This part joins both hips of a walking robot to its waist. Five are needed a year, for dry indoor use.

Datum: midway between the two hip roll axes, on the part's front face; x across, y up.

- Two roll drives, 95 mm across, stand behind the part at x = ±135, y = 0, with their outputs facing forward. Each has a locating nose 74 mm across and six M4 threads on an 86 mm circle, the first 30 degrees from x. Their mounting faces lie 8 mm behind the datum face.
- The waist bracket lies on the front face, with M6 threads at x = ±47, y = 35 and 63.
- Four M8 stop pins screw in from the front at (±91.3, -39.7) and (±87.6, 35.1).
- Worst load: a footfall of 880 N upward at one hip, acting up to 196 mm in front of the front face.

The footfall acts well in front of the part, so it twists it: 880 N × 0.196 m = 172 N m. A flat plate is weak in twist, and its stiffness grows with the cube of thickness. I make it 13 mm thick between the hips, 4.3 times as stiff as 8 mm would be. Only the pockets for the drives go down to 8 mm, which puts their mounting faces where they belong.

Two windows take out weight. Above the lower one about 50 mm of height remains at the M6 holes. That is only four times the thickness, so the factor for twist is 0.28 and not a thin strip's third, and 172,000 / (0.28 × 50 × 13²) gives 73 MPa there.

I mill it from a block of 7075 in two set-ups. The pocket floors and nose bores locate the drives. The M4 heads are sunk in the front face, so no screw stands in the way of the moving link. The M6 screws go in from behind.

The model, in CadQuery:

```python
"""Pelvis plate. Carries both roll units. x across the robot, y up from the roll axes, z back from the front face; the units lie in the pockets of its rear face."""

import math
import cadquery as cq

M4_CLEAR, M4_SINK = 4.5, 7.6  # clearance hole, counterbore of an ISO 4762 head
M6_CLEAR = 6.6
LEAD_IN = 0.4  # chamfer on bores, spigots and shaft ends

NOSE_W = 4
HIP_D = 95
HIP_HUB_D = 66  # the bearing's inner ring
HIP_CASE_PCD = 86
HIP_CASE_SCREW = 4
HIP_CASE_N = 6
HIP_Y = 135
ROLL_Z = 960
RING_T = 8
PELVIS_T = 13  # between the roll units, where the hips twist it
HIP_RING_D = 100
ROLL_RANGE = (-10, 30)
OVERRUN = 2.5
STOP_D = 20
ROLL_STOP_R = 59
ROLL_TAB = (64, 14)
WAIST_Z = 1039
SADDLE_HALF = 58


def polar(r, angle):
    return r * math.cos(math.radians(angle)), r * math.sin(math.radians(angle))


def circle_of(pcd, n):
    """n places on a bolt circle; the first lies half a step from x."""
    return [polar(pcd / 2, 180 / n + 360 * k / n) for k in range(n)]


def lobes(circles):
    """Circles (x, y, r), in anticlockwise order, joined by their outer tangents."""
    pairs = list(zip(circles, circles[1:] + circles[:1]))
    ways = [math.degrees(math.atan2(b[1] - a[1], b[0] - a[0]) - math.acos((a[2] - b[2]) / math.dist(a[:2], b[:2])))
            for a, b in pairs]

    def on(c, angle):
        x, y = polar(c[2], angle)
        return c[0] + x, c[1] + y

    sketch = cq.Workplane("XY").moveTo(*on(circles[0], ways[-1]))
    for k, (a, b) in enumerate(pairs):
        middle = ways[k - 1] + (ways[k] - ways[k - 1]) % 360 / 2
        sketch = sketch.threePointArc(on(a, middle), on(a, ways[k])).lineTo(*on(b, ways[k]))
    return sketch.close()


def window(width, low, high, r):
    """A round-cornered opening between two heights."""
    return (cq.Workplane("XY", origin=(0, (low + high) / 2, 0))
            .rect(width, high - low).extrude(PELVIS_T)
            .edges("|Z").fillet(r))


SADDLE_SCREWS = [(y, z) for y in (-47, 47) for z in (-16, -44)]  # for the waist bracket; here y runs across, and z up from WAIST_Z


def stop_pin_at(r, angle, way, face=0):
    """A pin at radius r that touches a face; the face lies that far to one side of a line from the axis at that angle."""
    return polar(r, angle + way * math.degrees(math.asin((face + STOP_D / 2) / r)))


ROLL_STOPS = [(hand * (HIP_Y - x), y) for hand in (1, -1)
              for x, y in (stop_pin_at(ROLL_STOP_R, -ROLL_RANGE[1] - OVERRUN, -1), stop_pin_at(ROLL_STOP_R, OVERRUN - ROLL_RANGE[0], 1, ROLL_TAB[1]))]

rise, r = WAIST_Z - ROLL_Z, HIP_RING_D / 2
hips = [(-HIP_Y, 0), (HIP_Y, 0)]
mount_holes = [(x + dx, dy) for x, _ in hips for dx, dy in circle_of(HIP_CASE_PCD, HIP_CASE_N)]
nose_d = HIP_HUB_D + 2 * NOSE_W

plate = (
    lobes([(-HIP_Y, 0, r), (HIP_Y, 0, r), (SADDLE_HALF, rise - 8, 12), (-SADDLE_HALF, rise - 8, 12)])
    .extrude(PELVIS_T)
    .cut(window(132, -34, 20, 10))
    .cut(window(60, 34, 66, 8))
)

# pockets for the units, and the bores for their bearings' noses with a lead-in
pockets = cq.Workplane("XY", origin=(0, 0, RING_T)).pushPoints(hips).circle((HIP_D + 1) / 2).extrude(PELVIS_T)
plate = plate.cut(pockets).pushPoints(hips).circle(nose_d / 2).cutThruAll()
plate = (
    plate.edges("%CIRCLE")
    .filter(lambda e: abs(e.radius() - nose_d / 2) < 0.01 and e.Center().z > RING_T / 2)
    .chamfer(LEAD_IN)
)

# the units' screws, counterbored from the front
plate = plate.pushPoints(mount_holes).circle(M4_CLEAR / 2).cutThruAll()
plate = plate.pushPoints(mount_holes).circle(M4_SINK / 2).cutBlind(HIP_CASE_SCREW)

plate = plate.pushPoints([(y, rise + z) for y, z in SADDLE_SCREWS]).circle(M6_CLEAR / 2).cutThruAll()
plate = plate.pushPoints(ROLL_STOPS).circle(8 / 2).cutThruAll()

result = plate
```
